We need the fixed collar that joins a prosthetic hand to its hollow display forearm, 200 a year. Heights are from the forearm's top face.

- **Below:** the forearm is nylon, with a socket 43.5 mm across and 10 mm deep. This joint is permanent.
- **Above:** the hand's wrist ring is 46 mm across. Its shoulder sits at 19 mm, and its 39.94 mm spigot reaches down to 5.5 mm. Three radial M2.5 threads in the spigot lie at 15.5 mm, one facing straight out of the palm side and one 60° to each side of it. Undoing these screws must release the hand.
- **Inside:** a 38 mm disc on the hand turns freely at 3.6 mm, and must pass when the hand is lifted out.
- **Load:** 300 N pulling the hand off, 28 mm from the axis toward the palm.

The collar is in full view and is handled by visitors. Nothing may stand proud.

The collar has to line up a permanent joint below with a removable one above, so I turn it from aluminium 6061 tube and anodise it for handling.

The outside is 46 mm, flush with the ring. The 40 mm bore gives the ring's spigot 0.06 mm of play and lets the 38 mm disc through. Both are cut in one chucking, so the outsides line up at the seam. The 13.5 mm of spigot inside the bore takes the tilt from the off-centre pull.

Below, a 43 mm spigot 10 mm long leaves 0.25 mm all round for epoxy. The pull alone shears the glue by 300 / (π × 43 × 9.5) = 0.23 MPa.

Above the forearm the wall is 3 mm, enough to sink M2.5 countersunk heads. The countersinks are 6 mm across, which puts the heads just under the surface. A 0.6 mm chamfer leads the ring in. A slot, 7.5 x 2 mm and 2 mm deep, is milled just above the forearm.

CAD program (build123d, mm):

```python
"""Wrist collar. z = 0 is the forearm's foot, so the brief's heights start at z = ARM_H; the palm side faces +Y."""

import math
from build123d import *

ARM_H = 168
SOCKET_D = 43
SOCKET_H = 10
COLLAR_D = 46
SEAM_Z = 187
COLLAR_BORE = 40
COLLAR_SLOT, COLLAR_SLOT_Z, COLLAR_SLOT_AT = (7.5, 2, 2), 171, -79
RING_SCREWS = (30, 90, 150)
RING_SCREW_Z = 183.5
RING_SCREW_SUNK = 0.2
CLEAR = {1.6: 1.8, 2: 2.2, 2.5: 2.7, 3: 3.2}
SUNK_HEAD = 2.24
LEAD_IN = 0.3


def polar(r, angle, z=0):
    return Vector(r * math.cos(math.radians(angle)), r * math.sin(math.radians(angle)), z)


def outline(*rounds):
    """A face of lines and arcs, anticlockwise round (x, y, radius); a negative radius is hollow, and (x, y) a sharp corner."""
    rounds = [(Vector(*c[:2]), c[2] if len(c) > 2 else 0) for c in rounds]
    pairs = list(zip(rounds, rounds[1:] + rounds[:1]))
    out = [math.degrees(math.atan2((b - a).Y, (b - a).X) - math.acos((ra - rb) / (b - a).length)) for (a, ra), (b, rb) in pairs]
    edges = []
    for k, ((a, ra), (b, rb)) in enumerate(pairs):
        if ra:
            swept = (out[k] - out[k - 1]) % math.copysign(360, ra)
            edges.append(Edge.make_three_point_arc(*(a + polar(ra, out[k - 1] + swept * f) for f in (0, 0.5, 1))))
        edges.append(Edge.make_line(a + polar(ra, out[k]), b + polar(rb, out[k])))
    return Face(Wire(edges))


def turned(*profile, mode=Mode.ADD):
    """A half section (radius, z), revolved about z."""
    revolve(Plane.XZ * outline(*profile), Axis.Z, mode=mode)


def hole(at, along, d, depth, sink=0):
    """A hole from a face, countersunk at 90 degrees to the diameter sink."""
    mouth = Plane(at, z_dir=along)
    add(Solid.make_cylinder(d / 2, depth, mouth), mode=Mode.SUBTRACT)
    if sink:
        add(Solid.make_cone(sink / 2, d / 2, (sink - d) / 2, mouth), mode=Mode.SUBTRACT)


def radial(angle, r, z):
    """A frame on a round wall, with z pointing outward."""
    return Rot(0, 0, angle) * Pos(r, 0, z) * Rot(0, 90, 0)


out, spigot, bore, foot = COLLAR_D / 2, SOCKET_D / 2, COLLAR_BORE / 2, ARM_H - SOCKET_H
with BuildPart() as collar:
    turned((bore, foot), (spigot - 0.5, foot), (spigot, foot + 0.5), (spigot, ARM_H), (out, ARM_H), (out, SEAM_Z - LEAD_IN), (out - LEAD_IN, SEAM_Z), (bore + 0.6, SEAM_Z), (bore, SEAM_Z - 0.6))
    with BuildSketch(Plane(radial(COLLAR_SLOT_AT, out, COLLAR_SLOT_Z))):
        SlotOverall(*COLLAR_SLOT[:2], rotation=90)
    extrude(amount=-COLLAR_SLOT[2], mode=Mode.SUBTRACT)
    for angle in RING_SCREWS:  # on the palm side
        hole(polar(out, angle, RING_SCREW_Z), polar(-1, angle), CLEAR[2.5], 6, SUNK_HEAD * 2.5 + 2 * RING_SCREW_SUNK)

result = collar.part
```
